This part holds up one end of an underwater robot's electronics hull, an anodised aluminium tube of 152.4 mm diameter. The tube's axis runs 52.65 mm above the top of a 6.35 mm aluminium deck, so its belly hangs through a deck window that reaches 70 mm each side of the axis.

Two M5 screws come up through the deck at ±84 mm from the axis. A separate clamp closes over the tube from above, with its underside 0.5 mm above the axis, and is pulled down by M5 screws at ±88 mm. The hull weighs about 4 kg in air, shared by two supports, and must not be scratched through its coating. Sea water, four pieces a year.

An anodised tube wants a soft, inert seat. HDPE won't cut the coating or make a galvanic pair with it, and a routed 20 mm plate gives the whole shape in one outline.

The plate cradles the lower half of the tube at its own 76.2 mm radius. It stops 0.5 mm below the axis, which leaves 1 mm to the clamp, so the screws squeeze the tube instead of closing plastic on plastic.

Its feet rest on the deck from 70 to 90 mm each side of the axis. Inside the window it narrows to ±64 mm and continues under the tube to 87 mm below the axis. That bridge, about 11 mm deep under the tube, keeps the two shoulders in one piece. Both pairs of M5 threads are 16 mm deep, as plastic threads need length, and they come from opposite faces without meeting. About 20 N a saddle hardly loads any of it.

CAD program (CadQuery, mm):

```python
"""Hull saddle. Stands on the deck and dips through its window."""

import cadquery as cq

FRAME_T = 20
FRAME_H = 526
PLATE = 6.35
DECK_TOP = FRAME_H + PLATE
TUBE_D = 152.4
HULL_Z = 585
SADDLE_X = 95
SADDLE_SCREW = 88
HULL_WINDOW = 70
PITCH = {3: 0.5, 4: 0.7, 5: 0.8, 6: 1, 10: 1.5, 12: 1, 20: 2.5}


def tapped(x, y, along, m, depth):
    """A blind tapped hole along Y (along is 1 or -1); threads stand at their major diameter."""
    r = round(m - PITCH[m], 1) / 2
    drilled = depth + 2 * PITCH[m]
    side = [(0, 0), (m / 2, 0), (m / 2, depth), (r, depth), (r, drilled), (0, drilled + 0.6 * r)]
    return (
        cq.Workplane("XY", origin=(x, y, FRAME_T / 2))
        .polyline([(a, along * b) for a, b in side])
        .close()
        .revolve(360, (0, 0, 0), (0, 1, 0))
    )


SADDLE_GAP = 0.5  # each half stops short of the middle, so that the screws squeeze the tube
SADDLE_DECK = DECK_TOP - HULL_Z

half = [(SADDLE_X, -SADDLE_GAP), (SADDLE_X, SADDLE_DECK), (HULL_WINDOW - 6, SADDLE_DECK), (HULL_WINDOW - 6, -74), (30, -87)]

result = (
    cq.Workplane("XY")
    .polyline(half + [(-x, y) for x, y in half[::-1]])
    .close()
    .extrude(FRAME_T)
    .edges("|Z")
    .filter(lambda e: e.Center().y < -1)
    .fillet(5)
    .cut(cq.Workplane("XY").circle(TUBE_D / 2).extrude(FRAME_T))
)

for s in (-1, 1):
    result = result.cut(tapped(s * SADDLE_SCREW, -SADDLE_GAP, -1, 5, 16))
    result = result.cut(tapped(s * (SADDLE_SCREW - 4), SADDLE_DECK, 1, 5, 16))
```
